The front half of a robot vacuum's round rim slides back when it meets furniture. Datum: the part's own centre at floor level, 2.5 ahead of the fixed rear rim's centre; x rearward, z up, bearings from +x; mm.

- Match the fixed rear rim: radius 175 at z 18, leaning in 1°; bevel from z 67 to radius 166.5 at z 75; inner radius 161.5. Its ends start at x 14, y ±166.5, slanted 25°.
- Travel: 4 back, on fixed 6.5 posts at (−125.5, ±76), free from z 58.8 to 61.3.
- Fixed cover above: underside z 67.3, radius 159 about x 2.5.
- Flush window: z 31–56, edge 1.3 thick, middle 2.4, round ends at x −25.
- Lower strip meets it at z 20. Six 2.2 screws rise at radius 166, bearings 92, 124, 160, 200, 236, 268; seats at z 53.6.
- Two levers push forward with 1.1 N each at bearings 160 and 200.
- Lifting the robot by it: 33 N.
- White, unpainted; three mould slides at most; 50,000 a year.

The part must look like the rear rim, slide freely and carry the robot when someone grabs it. ABS moulded in white needs no paint. The wall is 2.5 mm, and the rim is hollow with an inner lip.

The ends stop at x 7.5. Along x, that leaves 6.5 mm to the rear rim, and 2.5 mm after the full travel.

Two tabs, 2 mm thick at z 59 to 61, have slots of 7 × 11.1 mm round the posts. The slots guide the bumper, and their rear ends are its forward stop. A further tab at each end, 22 mm long and 2.4 mm thick, reaches under the fixed cover with 0.3 mm of play. These tabs bear the weight when the robot is lifted.

The window sits in a stepped rebate 1.35 mm deep, with a 2.3 mm lap for adhesive. Rebate and outer rib can't be drawn upward, so three slides form them. Six bosses hang from the roof to z 53.6 for the screws.

The model, in CadQuery:

```python
"""Bumper. Drawn about its own centre, which lies BUMPER_SHIFT ahead of the robot's."""

import math
import cadquery as cq

LEFT, RIGHT = -1, 1
SIDES = (LEFT, RIGHT)
DRAFT = 0.6  # on moulded walls, ribs and bosses
SHUT_OFF = 4  # on edges along which the halves of a mould shut on each other
WALL, THIN = 2.5, 2.0  # outer shells and chassis floor; inner mouldings
INSIDE_R = THIN / 2
PILOT_S = 1.7
BODY_R, HEIGHT, LEAN = 175, 75, 1
SHELL_FOOT = 18
BEVEL_Z = 67
RIM_OUT = 166.5
RIM_IN = 161.5
BUMPER_LIP = 66
BUMPER_END = 7.5
END_SLANT = 25
BUMPER_SHIFT = 2.5
BUMPER_FOOT = 20
BUMPER_TRAVEL = 4
END_TAB = (-22, 0, 153, 165)
END_TAB_Z = (64.6, 67)
WINDOW_Z, WINDOW_END = (31, 56), -25
WINDOW_LAP, WINDOW_FLANGE = 2.5, 1.3
RIB_Z, RIB_END, RIB_PROUD = (22.5, 28), 3, 1.4
GATE_ROOM = (4.5, 0.7)  # half width and depth of the reliefs that face the marks of edge gates
BELLY = 11
POST_R = 166
STRIP_BEARINGS = (92, 124, 160, 200, 236, 268)
TAB_Z = (59, 61)
TAB_POSTS = [(-128, s * 76) for s in SIDES]
BOARD_T = 1.6
SENSOR_Z = 52


def tan(angle):
    return math.tan(math.radians(angle))


def polar(r, bearing):
    return r * math.cos(math.radians(bearing)), r * math.sin(math.radians(bearing))


def skin(z, inset=0):
    """Radius of the side wall at height z."""
    return BODY_R - (z - SHELL_FOOT) * tan(LEAN) - inset


def cone(d, z0, z1, draft=DRAFT, at=(0, 0)):
    """A cone of diameter d at z0, narrowing on its way to z1."""
    ends = [(z0, d / 2), (z1, d / 2 - abs(z1 - z0) * tan(draft))]
    (bottom, r0), (top, r1) = sorted(ends)
    return cq.Solid.makeCone(r0, r1, top - bottom, cq.Vector(at[0], at[1], bottom), cq.Vector(0, 0, 1))


def disc(r, z0, z1):
    return cq.Workplane("XY", origin=(0, 0, z0)).circle(r).extrude(z1 - z0)


def turned(sketch):
    """A profile in (radius, z) revolved about z."""
    return cq.Workplane("XZ").placeSketch(sketch).revolve(360, (0, 0, 0), (0, 1, 0))


STRIP_POSTS = [polar(POST_R, a) for a in STRIP_BEARINGS]


def rim_body(foot):
    """The solid ring that the bumper is cut from: wall, bevel, flat and rounded inner lip."""
    points = [
        (RIM_IN, HEIGHT),
        (RIM_IN - (HEIGHT - foot) * tan(DRAFT), foot),
        (skin(foot), foot),
        (skin(BEVEL_Z), BEVEL_Z),
        (RIM_OUT, HEIGHT),
    ]
    inner_lip = cq.selectors.NearestToPointSelector((RIM_IN, HEIGHT, 0))
    return turned(cq.Sketch().polygon([*points, points[0]]).vertices(inner_lip).fillet(1.5))


def rim_room(lip):
    """The hollow under the rim."""
    roof = HEIGHT - WALL
    points = [
        (0, 0),
        (skin(0, WALL), 0),
        (skin(BEVEL_Z - 1, WALL), BEVEL_Z - 1),
        (RIM_OUT - 1.1, roof),
        (RIM_IN + 2.3, roof),
        (RIM_IN + THIN, lip),
        (0, lip),
    ]
    # the three corners under the bevel and the flat
    corners = cq.selectors.BoxSelector((RIM_IN + THIN + 0.1, lip - 1, -1), (BODY_R, HEIGHT, 1))
    return turned(cq.Sketch().polygon([*points, points[0]]).vertices(corners).fillet(INSIDE_R))


def half_plan(end, inset=0):
    """What lies ahead of the two slanted end faces."""

    def x(y):
        return end - inset / math.cos(math.radians(END_SLANT)) + (y - RIM_OUT) * tan(END_SLANT)

    return (
        cq.Workplane("XY", origin=(0, 0, BELLY))
        .polyline([(x(150), 150), (x(300), 300), (-300, 300), (-300, -300), (x(300), -300), (x(150), -150)])
        .close()
        .extrude(HEIGHT + 5 - BELLY, taper=DRAFT)
    )


def half_room(lip, end):
    """The hollow under one half of the rim, rounded into its two end walls."""
    half = (
        cq.Workplane(obj=cone(2 * skin(0, WALL - 0.02), 0, HEIGHT, LEAN))
        .intersect(half_plan(end, WALL))
        .edges()
        .filter(lambda e: abs(e.Center().y) > RIM_OUT and BELLY + 1 < e.Center().z < HEIGHT - 1)
        .fillet(WALL / 2)
    )
    return rim_room(lip).intersect(half)


def under_lip(lip):
    """A cone under the rim's lip, which leans the inner edges of the end walls."""
    return cone(2 * (RIM_IN + 0.5 + lip * tan(SHUT_OFF)), 0, lip, SHUT_OFF)


def band(z0, z1, outer, inner, flank=0.2):
    """A ring on the side wall between two depths under the skin; it is narrower by flank at each edge on the inner one."""
    return (
        cq.Workplane("XZ")
        .polyline([
            (skin(z0, outer), z0),
            (skin(z1, outer), z1),
            (skin(z1 - flank, inner), z1 - flank),
            (skin(z0 + flank, inner), z0 + flank),
        ])
        .close()
        .revolve(360, (0, 0, 0), (0, 1, 0))
    )


def round_end(z0, z1, end):
    """Ends a band in a half circle at x = end, on both sides."""
    r = (z1 - z0) / 2 + 0.3
    return (
        cq.Workplane("XZ")
        .center((end - r - 200) / 2, (z0 + z1) / 2)
        .slot2D(end + r + 200, 2 * r)
        .extrude(200, both=True)
    )


def tab_web(y, low):
    """The width of the web that a slotted tab hangs on, from the lip down to `low`."""
    return (
        cq.Workplane(cq.Plane((-135, y, BUMPER_LIP), (1, 0, 0), (0, 0, -1)))
        .rect(70, 2 * 7.7)
        .extrude(BUMPER_LIP - low, taper=SHUT_OFF)
    )


low, high = WINDOW_Z

room = half_room(BUMPER_LIP, BUMPER_END).union(under_lip(BUMPER_LIP))
for post in STRIP_POSTS:  # leaves the screw bosses
    room = room.cut(cone(6.4, HEIGHT, SENSOR_Z + BOARD_T, at=post))
lip = cone(2 * (RIM_IN + THIN), BUMPER_LIP, TAB_Z[0])
for _, y in TAB_POSTS:  # leaves the webs of the tabs
    room = room.cut(tab_web(y, TAB_Z[0]).intersect(lip))

part = rim_body(BUMPER_FOOT).intersect(half_plan(BUMPER_END)).cut(room)
part = part.union(band(*RIB_Z, 0.5, -RIB_PROUD, 0.8).intersect(round_end(*RIB_Z, RIB_END)))
part = part.cut(
    band(low - 0.3, high + 0.3, -0.3, WINDOW_FLANGE + 0.05, 0.3)
    .intersect(round_end(low - 0.2, high + 0.2, WINDOW_END + 0.2))
)
part = part.cut(
    band(low + WINDOW_LAP - 0.3, high - WINDOW_LAP + 0.3, 1, WALL + 0.3, 0.3)
    .intersect(round_end(low + WINDOW_LAP, high - WINDOW_LAP, WINDOW_END - WINDOW_LAP))
)
part = part.cut(  # for the window's gate
    cq.Workplane("YZ", origin=(-skin(high), 0, high + (GATE_ROOM[1] - 1) / 2))
    .rect(2 * GATE_ROOM[0], GATE_ROOM[1] + 1)
    .extrude(WINDOW_FLANGE - 0.2, taper=3)
)

for x, y in TAB_POSTS:  # slotted tabs guide it and are its forward stop
    x += BUMPER_SHIFT
    tab = (
        cq.Workplane("XY", origin=(0, 0, TAB_Z[0]))
        .moveTo((x - 160) / 2, y)
        .slot2D(x + 160 + 14, 14)
        .moveTo(x - 0.3 - BUMPER_TRAVEL / 2, y)
        .slot2D(BUMPER_TRAVEL + 0.1 + 7, 7)
        .extrude(TAB_Z[1] - TAB_Z[0])
    )
    part = part.union(tab.intersect(disc(RIM_IN + 0.5, *TAB_Z)))

# A tab at each end slides under the top cover, and bears the robot's weight when it is picked up by the bumper
x0, x1, y0, y1 = END_TAB
for s in SIDES:
    tab = (
        cq.Workplane("XY", origin=(0, 0, END_TAB_Z[0]))
        .center((x0 + x1) / 2, s * (y0 + y1) / 2)
        .rect(x1 - x0, y1 - y0)
        .extrude(END_TAB_Z[1] - END_TAB_Z[0])
        .edges("|Z")
        .fillet(3)
    )
    part = part.union(tab.intersect(disc(RIM_IN + THIN - 0.1, *END_TAB_Z)))

# Drafted holes for thread-forming screws, of diameter PILOT_S halfway along the screw
for post in STRIP_POSTS:
    part = part.cut(cone(PILOT_S + 0.08, SENSOR_Z + BOARD_T, HEIGHT - 4, at=post))

result = part
```
